Under each corner of a walking robot's rectangular frame hangs a leg. This plate joins the two. Sizes run from the frame's outer corner.

- Frame: two members, 20 mm wide, meet at the corner. M5 slot nuts run on their middle lines, 10 mm from the outer edges.
- Leg hanger: a base 28 mm wide and 79 mm long, flat over its middle 65 mm, that always lies lengthwise of the robot. Its middle is 11.5 mm from both outer edges, where it has a 7 mm bore. M2 screws come from below, 3.5 and 19.5 mm in from the long side, and 3.5 and 35.5 mm from the short side. They reach 4 mm into the plate.
- Load: 25 N upwards, and 1.5 N m about either horizontal axis.
- One design should serve all four corners: 80 a year.

A corner and its neighbour are mirror images, so a single plate must be symmetrical about its diagonal. I make it an L, 5 mm thick, with arms reaching 54 mm from the corner, and mirror the M2 pattern about the diagonal. That gives eight insert places, of which any corner uses four.

Four M5 screws hold it, two in each frame member. They are countersunk, because the hanger's base reaches over three of them.

Nuts would be shut in against the frame, so the M2 threads are heat-set brass inserts, 4 mm long. The worst pull comes from the sideways moment: 1.5 N m over 16 mm is 94 N, or 47 N on each of two inserts. Fore and aft, the rows are 32 mm apart and the pull is half that.

A spigot 6.8 mm across and 1.3 mm high centres the hanger. The plate is sintered lying flat in PA12; 80 a year don't repay a mould.

CAD program (CadQuery, mm):

```python
"""Hip plate. An L under a corner of the chassis; z = 0 lies on the rails, the fork on its top."""

import cadquery as cq

M2_INSERT = 3
M5_HOLE, M5_SINK = 5.5, 11.2
GRID = 8  # Bioloid hole grid
BED_CHAMFER = 0.5
SPIGOT_D = 6.8
SPIGOT_H = 1.3
SPIGOT_CHAMFER = 0.4
PROFILE = 20
CHASSIS_W = 160
CHASSIS_L = 260
PLATE_T, PLATE_EDGE_R, PLATE_CORNER_R, PLATE_OVERHANG = 5, 1.5, 2.5, 0.5
HIP_X, HIP_FORK_Y = 68.5, 118.5
HIP_PLATE, HIP_PLATE_ARM, HIP_PLATE_SCREWS = 54, 24, (27.5, 45)
HIP_POCKET, HIP_POCKET_DEPTH = (11, 11), 3  # in the corner, on the side of the rails


def spigot(points):
    """A pilot with a lead-in, raised from a face."""
    return (
        cq.Workplane("XY", origin=(0, 0, PLATE_T))
        .pushPoints(points)
        .circle(SPIGOT_D / 2)
        .extrude(SPIGOT_H)
        .faces(">Z")
        .edges()
        .chamfer(SPIGOT_CHAMFER)
    )


def hip_plate_inserts():
    """From the chassis's corner; the same about the diagonal, so that one plate fits all four corners."""
    near = CHASSIS_W / 2 - HIP_X - GRID
    rows = [near + 2 * GRID * k for k in range(3)]
    return [(x, y) for x in rows for y in rows if min(x, y) < HIP_PLATE_ARM]


def hip_plate_screws():
    return [point for far in HIP_PLATE_SCREWS for point in ((PROFILE / 2, far), (far, PROFILE / 2))]


edge, pilot = -PLATE_OVERHANG, [(CHASSIS_W / 2 - HIP_X, CHASSIS_L / 2 - HIP_FORK_Y)]

pocket = (
    cq.Workplane("XY")
    .pushPoints(pilot)
    .rect(*HIP_POCKET)
    .extrude(HIP_POCKET_DEPTH)
    .edges("|Z")
    .fillet(PLATE_CORNER_R)
)

plate = (
    cq.Workplane("XY")
    .polyline([
        (edge, edge),
        (HIP_PLATE, edge),
        (HIP_PLATE, HIP_PLATE_ARM),
        (HIP_PLATE_ARM, HIP_PLATE_ARM),
        (HIP_PLATE_ARM, HIP_PLATE),
        (edge, HIP_PLATE),
    ])
    .close()
    .extrude(PLATE_T)
    .edges("|Z")
    .fillet(PLATE_CORNER_R)
    .faces(">Z")
    .edges()
    .fillet(PLATE_EDGE_R)
    .faces("<Z")
    .edges()
    .chamfer(BED_CHAMFER)
    .faces(">Z")
    .workplane(origin=(0, 0, 0))
    .pushPoints(hip_plate_screws())
    .cskHole(M5_HOLE, M5_SINK, 90)
    .faces(">Z")
    .workplane(origin=(0, 0, 0))
    .pushPoints(hip_plate_inserts())
    .hole(M2_INSERT)
    .cut(pocket)
    .union(spigot(pilot))
)

result = plate
```
